Under each arm of a quadcopter a row of three small lamps must show as one long light, and this part closes the opening below them and spreads their light. From the top of two screw bosses inside the arm, 27.5 mm to each side of the opening's middle and made for 2 mm screws, the arm's outer skin lies about 10 mm below and slopes by 5.7° along the arm; the opening in it is an oval of 46.9 x 15.1 mm. A lamp board of 62 x 8 x 1 mm goes on top, held by the same two screws, the part is put in from inside the arm, it may be struck by gravel or grass on landing, and 240,000 are needed a year.

The lens has to let the light through and survive knocks from below. Polycarbonate does both and moulds well at a wall of about 1.2 mm.

It is a deep oval bowl, 46 x 14.3 mm where it enters the skin, which leaves about 0.4 mm all round. Its sides lean, so it drops in from above and also leaves the mould. The bottom is tilted by 5.7° to follow the arm and stands about 5 mm proud, so the light is seen from the side too.

A 1 mm lug at each end rests on a boss. The lamp board lies on the lugs, and one screw at each end holds both parts.

Bare lamps would show as three points. The outer face therefore has a lattice of round dimples, 0.25 mm deep and about 2 mm across, which scatter some of the light and still leave about 1.2 mm of wall. But they cover only about a third of the oval, and the rest is smooth: through it clear polycarbonate would still show the lamps as three points. The lens is therefore moulded in a milky, light-diffusing grade of polycarbonate, which scatters the light throughout the wall, between the dimples and in the sides too. It lets somewhat less light through than a clear grade.

The part in build123d (millimetres):

```python
"""Arm lens, of milky, light-diffusing polycarbonate. z = 0 lies 6.8 mm above the tops of the bosses; +x runs along the arm to where its skin is higher."""

from math import hypot
from build123d import *

DRAFT = 1  # degrees
LENS_R = 115
LENS = [(-5.8, 23.3, 7.4, 0), (-15.5, 23, 7.15, 5.7), (-18.3, 22, 6.7, 5.7), (-20.3, 17.5, 5.3, 5.7), (-21.5, 10.5, 3.2, 5.7), (-22, 5, 1.6, 5.7)]  # z, half length, half width, slope in degrees
LENS_WALL, LENS_SEAT, LENS_LUG_D = 1.2, -6.8, 5.6
FACET_PITCH, FACET_R, FACET_DEPTH = 1.8, 2.4, 0.25
LAMP_SCREWS = [(87.5, 0), (142.5, 0)]
LAMP_HOLES = [(r - LENS_R, w) for r, w in LAMP_SCREWS]  # from the lens's middle
CLEAR_D = 2.3


def faired(rows, stations):
    """The rows at the given values of their first column, on curves that never overshoot them."""
    steps = [b[0] - a[0] for a, b in zip(rows, rows[1:])]
    rates = [[(v - u) / h for u, v in zip(a, b)] for a, b, h in zip(rows, rows[1:], steps)]
    slopes = [rates[0], *([2 * p * q / (p + q) if p * q > 0 else 0 for p, q in zip(a, b)] for a, b in zip(rates, rates[1:])), rates[-1]]
    out = []
    for station in stations:
        k = sum((station - row[0]) / steps[0] > 0 for row in rows[1:-1])
        t, h = (station - rows[k][0]) / steps[k], steps[k]
        out.append([(1 + 2 * t) * (1 - t) ** 2 * a + t * (1 - t) ** 2 * h * p + t * t * (3 - 2 * t) * b + t * t * (t - 1) * h * q for a, b, p, q in zip(rows[k], rows[k + 1], slopes[k], slopes[k + 1])])
    return out


def spaced(first, last, count):
    return [first + (last - first) * k / (count - 1) for k in range(count)]


def holes(places, d, start, end):
    with Locations(*[(x, y, (start + end) / 2) for x, y in places]):
        Cylinder(d / 2, abs(end - start), mode=Mode.SUBTRACT)


def drafted(sketch, root, tip, mode=Mode.ADD, draft=DRAFT):
    """Extrudes a plan view from the height root, where it has its size, to tip."""
    faces = [Pos(0, 0, root) * face for face in sketch.faces()]
    faces = [face if face.normal_at().Z * (tip - root) > 0 else -face for face in faces]
    extrude(faces, amount=abs(tip - root), taper=draft, mode=mode)


def plan(shape, *sizes, at=((0, 0),), **words):
    """A plan view of one shape at several places."""
    with BuildSketch(mode=Mode.PRIVATE) as view:
        with Locations(*at):
            shape(*sizes, **words)
    return view.sketch


def lens_body(depth=0):
    rows = faired([(k, *row) for k, row in enumerate(LENS[1:])], spaced(0, len(LENS) - 2 - (depth > 0.5) * 0.6, 7))
    ring = lambda z, a, b, slope: Pos(0, 0, z) * Rot(0, -slope, 0) * Wire.make_ellipse(a, b)
    rings = [ring(z + 1.1 * depth * min(k / 2, 1), a - depth, b - depth * (1 - k / 9), slope) for k, z, a, b, slope in rows]
    z, a, b, slope = LENS[0]
    return Solid.make_loft(rings).fuse(Solid.make_loft([ring(z, a - depth, b - depth, slope), rings[0]], ruled=True))


outside, inside = lens_body(), lens_body(LENS_WALL)
facets = []  # a lattice of dimples that scatters the light
for x, w in [(FACET_PITCH * k, FACET_PITCH * j) for k in range(-11, 12) for j in range(-2, 3) if (k + j) % 2 == 0]:
    if hypot(x / LENS[2][1], w / LENS[2][2]) < 0.9:
        point, normal = outside.find_intersection_points(Axis((x, w, -30), (0, 0, 1)))[0]
        facets.append(Solid.make_sphere(FACET_R, Plane(point + normal * (FACET_R - FACET_DEPTH), x_dir=normal, z_dir=normal.cross(Vector(1, 0, 0)))))
with BuildPart() as lens:
    add(outside)
    drafted(plan(SlotOverall, 2 * LAMP_HOLES[1][0] + LENS_LUG_D, LENS_LUG_D), LENS_SEAT, LENS[0][0], draft=0)
    add([inside, *facets], mode=Mode.SUBTRACT)
    holes(LAMP_HOLES, CLEAR_D, LENS_SEAT, LENS[0][0])

result = lens.part
```
